- A drone's tail boom meets a stub tube end to end, and the wires join at the same time. This part holds one half of the round connector in the end of each tube.
- Tube: carbon, 34 mm bore. Connector half: 22 mm across, on the tube's axis, fixed flush with the tube's end.
- On the boom side, a locking pin enters the tube 13.5 mm from the end and reaches to 14.5 mm from the axis.
- The boom has a slot 3.3 mm wide that runs in 14.5 mm from its end, for a fixed key screw to slide in. The stub has two 3.1 mm holes for set screws, 7 mm from its end. All three screws stop 17.3 mm from the axis.
- Pushing the plug home takes an estimated 40 N. The halves must meet on centre every time.
- Dry inside the tube, but shaken by the tail rotor. Every gram at the tail counts.
- Needed: 240 a year.

A light ring between two given diameters, 240 times a year: sintered in black PA12, with no mould, then cut to size on a lathe at the outside and the bore. It is glued to tube and connector with epoxy, so nothing can rattle loose.

The outside is 33.9 mm and the bore 22.1 mm. Both leave a 0.05 mm glue line, thin enough to centre the connector. Sintering alone cannot hold that: it strays by 0.2 mm or more, and the play is only 0.1 mm across. So the ring is sintered with 0.5 mm to spare on each diameter, at 34.4 and 21.6 mm, then bored to 22.1 mm and turned to 33.9 mm on a mandrel in that bore.

The boom's slot and the stub's two holes lie over the ring. Their screws stop 0.35 mm outside it, but epoxy that rises there would block them, so it is wiped out before it sets.

The ring is 8 mm long and stays 5.5 mm short of the locking pin. Only the first 6 mm is solid down to the connector. In the last 2 mm the bore opens to 31 mm, which saves weight but keeps the rim's full glued length on the tube. The smaller bond is the one to the connector: π x 22.1 x 5.4 = 375 mm² between the chamfers, and 40 N on it is about 0.1 MPa.

The same ring fits both tubes.

CAD program (build123d, mm):

```python
"""Plug carrier. Holds one half of the tail's connector in the end of a tube"""

from build123d import *

BOOM_PLUG_D = 22


def outline(points, r=0):
    """A polygon. Its corners have the radius r, or the one that a point gives as its third number."""
    with BuildSketch() as sketch:
        Polygon(*[p[:2] for p in points], align=None)
        for p in points:
            if radius := p[2] if len(p) > 2 else r:
                fillet(sketch.vertices().sort_by_distance((*p[:2], 0))[0], radius)
    return sketch.sketch


def turned(outer, inner=(), edge=0.3, sharp=()):
    """The half section of a round piece, from (diameter, z) outside and inside. Its square edges get a lead-in chamfer."""
    inner = inner or [(0, outer[0][1]), (0, outer[-1][1])]
    pts, out = [Vector(d / 2, z) for d, z in (*outer, *inner[::-1])], []
    for k, p in enumerate(pts):
        a, b = p - pts[k - 1], pts[(k + 1) % len(pts)] - p
        square = a.normalized().cross(b.normalized()).Z > 0.99 and min(a.length, b.length) > 2.9 * edge and p.X > 0 and edge and (2 * p.X, p.Y) not in sharp
        out += [p - a.normalized() * edge, p + b.normalized() * edge] if square else [p]
    return [(round(p.X, 4), round(p.Y, 4)) for p in out]


def section(profile):
    return Plane.XZ * outline(profile)


with BuildPart() as carrier:
    revolve(section(turned([(33.9, 0), (33.9, 8)], [(BOOM_PLUG_D + 0.1, 0), (BOOM_PLUG_D + 0.1, 6), (31, 6), (31, 8)])), Axis.Z)

result = carrier.part
```
